A switch's snap mechanism turns on a steel spindle, 15.88 mm in diameter, that passes through a 20 mm hole in a 3 mm steel plate. Design its bearing, 2,000 a year. Measured from the plate's outer face, one part on the spindle has its face 2.5 mm outside and another 8 mm inside; neither may rub hard on the bearing. Each operation is a sudden 110 degree swing under a radial load of up to 260 N, in grease, indoors.

Sudden swings under load on a steel spindle call for a bearing metal, so this is a flanged bush turned from CuSn12 bronze. Its outside is 20.06 mm, a press fit in the 20 mm hole, with a short chamfered lead to start it straight. The 24 mm flange seats on the plate's outer face.

The bush is 10.1 mm long, much longer than the plate is thick, and fills the space between the two neighbours except for 0.2 mm at each end. Pressure is only 260 / (16 x 10.1) = 1.6 MPa; the length is there to keep the spindle straight. With a 16 mm bore and 0.12 mm of play, the spindle can tilt about 0.7 degrees. In a bearing only as long as the plate it could tilt over 2 degrees.

The model, in build123d:

```python
"""Bush."""

from build123d import *

BOX_W = 235
SIDE = BOX_W / 2
PLATE_T = 3
SPINDLE_D = 16
BUSH_D = 20
ROCKER_X = 108.5
FACE_X = SIDE + PLATE_T
CRANK_X = 123
ROCKER_T = 4
SPINDLE_L = CRANK_X - ROCKER_X - ROCKER_T


def bush_profile():  # greased
    flange, seat, bore = CRANK_X - FACE_X - 0.2, BUSH_D / 2 + 0.03, SPINDLE_D / 2
    end = flange - SPINDLE_L + 0.4
    return [(bore, end), (seat - 0.5, end), (seat, end + 1), (seat, 0), (12, 0), (12, flange), (bore, flange)]


profile = bush_profile()

with BuildPart() as piece:
    with BuildSketch(Plane.XZ):
        Polygon(*profile, align=None)
    revolve()

result = piece.part
```
